A mower charges when a sprung, nickel-plated rod, 4 mm thick, touches this contact in its nose. It carries 2 A under 3 N, in rain and grass juice. The rod may arrive up to 10 mm to either side of the middle.

The contact sits in a plastic tray, 40 × 14.3 mm inside, with a rim 1.2 mm above the shell's surface; the contact must stand clear of that rim. The tray's floor lies from 5.4 to 7.0 mm below the surface and has two slots, 0.86 × 6.4 mm, 33.2 mm apart. The contact goes in from the front.

Behind the tray, a lead is pushed on with a locking receptacle for tabs of 6.3 × 0.8 mm to IEC 61210. Pushing it on must not drive the contact out. 40,000 a year.

One bent strip can be both the touching face and the plug-on tab, with no joint to corrode between them. C260 brass conducts well and bends sharply; it is stamped in a progressive tool and nickel plated against rain and wear.

The face is 34 mm long and 14 wide. Less the bends, about 31 mm are flat, enough for a rod 10 mm off to either side. It stands 2 mm above the shell, 0.8 mm clear of the rim.

Both ends turn back as legs. They narrow from 14 to 6.3 mm at shoulders that rest on the tray's floor, so the rod's push goes into the tray.

The sheet is 0.76 mm thick; with 15 µm of nickel on each side it comes to the 0.8 mm tab. Each leg has the 1.7 mm locking hole, 4.3 mm from its end. A square end could catch on the receptacle's mouth, and the standard's tab is bevelled to lead the receptacle on. So the last 0.7 mm of each leg is bevelled on both faces and both edges, to a tip 0.36 mm thick and 4.9 mm wide before plating. Once the legs are through, lugs 0.6 mm high are staked out of their edges behind the floor. They hold the contact while the lead is pushed on.

The part in build123d (millimetres):

```python
"""Nose contact."""

from build123d import *

CONTACT_T = 0.76
CONTACT_SPAN = 34.0
CONTACT_FACE = 2.0
TRAY_DEPTH, TRAY_WALL = 7.0, 1.6
TAB_W, TAB_HOLE, TAB_HOLE_AT = 6.3, 1.7, 4.3  # as plated, the contact's legs are tabs 6.3 x 0.8 to IEC 61210, with the hole that a locking receptacle catches in
TAB_BEVEL = 0.7, 0.2  # the legs' ends are bevelled to lead the receptacle on: length, which is also the depth on the edges, and depth on the faces
TAB_LUG = (0.6, 1.0)  # lugs staked out of the legs' edges behind the tray hold the contact while its lead is pushed on: height and length
CONTACT_W, CONTACT_LEG, STRIP_BEND = 14.0, 16.5, 0.8
staked = True

with BuildPart() as contact:
    with BuildSketch(Plane.XZ) as section:
        with Locations((0, CONTACT_FACE)):
            RectangleRounded(CONTACT_SPAN, 2 * CONTACT_LEG, STRIP_BEND + CONTACT_T, align=(Align.CENTER, Align.MAX))
        with Locations((0, CONTACT_FACE - CONTACT_T)):
            RectangleRounded(CONTACT_SPAN - 2 * CONTACT_T, 2 * CONTACT_LEG, STRIP_BEND, align=(Align.CENTER, Align.MAX), mode=Mode.SUBTRACT)
        Rectangle(2 * CONTACT_SPAN, 2 * (CONTACT_LEG - TAB_BEVEL[0]), mode=Mode.INTERSECT)
        with Locations(*[(s * (CONTACT_SPAN - CONTACT_T) / 2, -CONTACT_LEG) for s in (1, -1)]):  # the legs' tips, bevelled on both faces
            Polygon((-CONTACT_T / 2, TAB_BEVEL[0]), (TAB_BEVEL[1] - CONTACT_T / 2, 0), (CONTACT_T / 2 - TAB_BEVEL[1], 0), (CONTACT_T / 2, TAB_BEVEL[0]), align=None)
    extrude(amount=CONTACT_W / 2, both=True)
    with BuildSketch(Plane.YZ):  # the shoulders seat on the tray's floor; the cuts that bevel the edges run on past the legs' ends
        tab, seat, bevel = TAB_W / 2, TRAY_WALL - TRAY_DEPTH, TAB_BEVEL[0]
        lug = [(tab, -TRAY_DEPTH), (tab + TAB_LUG[0], -TRAY_DEPTH), (tab, -TRAY_DEPTH - TAB_LUG[1])] if staked else []
        Polygon((CONTACT_W, seat), (tab, seat), *lug, (tab, bevel - CONTACT_LEG), (tab - 2 * bevel, -bevel - CONTACT_LEG), (CONTACT_W, -2 * CONTACT_LEG), align=None)
        mirror(about=Plane.YZ)
        with Locations((0, TAB_HOLE_AT - CONTACT_LEG)):
            Circle(TAB_HOLE / 2)
    extrude(amount=CONTACT_SPAN, both=True, mode=Mode.SUBTRACT)

result = contact.part
```
